Design the piston of a double-acting gripper cylinder with a return spring. All depths are in mm from the gripper's front face, with the piston at its rear stop.

- Cylinder: 45 bore, floor at depth 19, which is the forward stop after 7.15 of travel. An air hole in its wall ends at depth 20.85; the seal must not cross it.
- Cover: rear stop at depth 32.5, a ring from 37 to 44.9 across. Inside it is a cup, 37 across, with its floor at 55.1.
- Rod: 13.94, ending at depth 44, with an M6 thread for a 30 long cap screw. It alone guides the piston. Its guide boss is 21 across and ends at depth 29.5.
- Spring: 29 outside, 22.2 inside, starting at depth 19 and 33.5 long when fitted. It pushes with 284 to 429 N.

Air up to 6.5 bar acts on either side. Both stops are hit hard, for millions of cycles. 1,500 a year.

The spring ends at depth 52.5, far behind the rear stop, so the piston is a disc with a hat: 35 across, reaching into the cup and ending at 54.7, 0.4 short of its floor.

7075-T6 keeps the moving mass low. It is turned from bar; disc, seal groove and rod pilot come from one chucking, so they run true. The spring's ring seat is milled, then all is anodised.

The disc is 44.8 and stays clear of the bore, as the rod guides it. Its groove for a 2.62 X-ring is centred at 30.1. At full stroke the groove's front edge is at 21.4, which is 0.55 behind the air hole.

The spring's pocket is 30 across and leaves a floor of 2.2 that carries the force to the hub. Its corners have R1 at the hub and R0.5 at the wall, to ease the stress from the blows; that leaves it flat from 21 to 29 across for the spring.

The hub takes 6.8 of rod, with an O-ring groove that stops air leaking past the screw.

CAD program (OpenSCAD, mm):

```openscad
// Piston, at its rear stop. z = 0 is the gripper's front face and z points forward, so a depth of 19 lies at z = -19.

$fn = 180;

STROKE = 6;
HOOK_ANGLE = 40;  // to the axis, of the slanted hooks on the rod that move each jaw by STROKE
PISTON_STROKE = STROKE / tan(HOOK_ANGLE);
BODY_H = 36;
ROD_BORE = 14;
BORE_FLOOR = 19;
SPIGOT_H = 3.5;
ROD_END = 44;
// it runs clear of the bore, carried by the rod
PISTON_D = 44.8;
PISTON_GROOVE_D = 40.5;
PISTON_GROOVE_W = 3.1;
PISTON_CHAMFER = 0.4;
PISTON_FRONT = BORE_FLOOR + PISTON_STROKE;
PISTON_REAR = BODY_H - SPIGOT_H;
PISTON_SEAL_DEPTH = 30.1;  // at full opening the seal stays behind the mouth of the closing air way
LAND_D = 36;
LAND_H = 0.5;
HAT_D = 35;
HAT_END = 54.7;
BOSS_D = 19;
BOSS_TOP = 37.2;
TIE_HOLE = 6.6;
TIE_BORE = 11;
TIE_SEAT = 47;
HUB_GROOVE_D = 16.3;
HUB_GROOVE_W = 2;
HUB_SEAL_DEPTH = 39.8;
SPRING_FITTED = 33.5;
// the pocket in the piston, and the taper at its mouth
SPRING_SEAT_D = 30;
SPRING_SEAT = BORE_FLOOR + SPRING_FITTED;
SPRING_LEAD = 1.5;
// at the pocket's floor, which carries the piston's force to the rod
BOSS_FILLET = 1;
SEAT_FILLET = 0.5;

r = PISTON_D / 2;
c = PISTON_CHAMFER;
front = -PISTON_FRONT;
rear = -PISTON_REAR;
groove_front = -PISTON_SEAL_DEPTH + PISTON_GROOVE_W / 2;
groove_rear = -PISTON_SEAL_DEPTH - PISTON_GROOVE_W / 2;
hub_front = -HUB_SEAL_DEPTH + HUB_GROOVE_W / 2;
hub_rear = -HUB_SEAL_DEPTH - HUB_GROOVE_W / 2;
pocket = SPRING_SEAT_D / 2;
seat = -SPRING_SEAT;

// Points of a quarter circle, counterclockwise from the angle start.
function quarter(centre, radius, start) =
    [for (i = [0:12]) centre + radius * [cos(start + i * 7.5), sin(start + i * 7.5)]];

module piston() {
    rotate_extrude()
        polygon(concat(
            [
                // stop land, disc with the seal groove, and the hat that takes the spring
                [pocket + c, front], [LAND_D / 2, front], [LAND_D / 2, front - LAND_H],
                [r - c, front - LAND_H], [r, front - LAND_H - c],
                [r, groove_front], [PISTON_GROOVE_D / 2, groove_front],
                [PISTON_GROOVE_D / 2, groove_rear], [r, groove_rear],
                [r, rear + c], [r - c, rear],
                [HAT_D / 2, rear], [HAT_D / 2, -HAT_END + c], [HAT_D / 2 - c, -HAT_END],
                // screw seat, pilot for the rod with its O-ring groove, and the spring's seat round its boss
                [TIE_BORE / 2, -HAT_END], [TIE_BORE / 2, -TIE_SEAT],
                [TIE_HOLE / 2, -TIE_SEAT], [TIE_HOLE / 2, -ROD_END],
                [ROD_BORE / 2, -ROD_END], [ROD_BORE / 2, hub_rear],
                [HUB_GROOVE_D / 2, hub_rear], [HUB_GROOVE_D / 2, hub_front],
                [ROD_BORE / 2, hub_front],
                [ROD_BORE / 2, -BOSS_TOP - c], [ROD_BORE / 2 + c, -BOSS_TOP],
                [BOSS_D / 2, -BOSS_TOP]
            ],
            quarter([BOSS_D / 2 + BOSS_FILLET, seat + BOSS_FILLET], BOSS_FILLET, 180),
            quarter([pocket - SEAT_FILLET, seat + SEAT_FILLET], SEAT_FILLET, 270),
            [[pocket, front - SPRING_LEAD]]
        ));
}

piston();
```
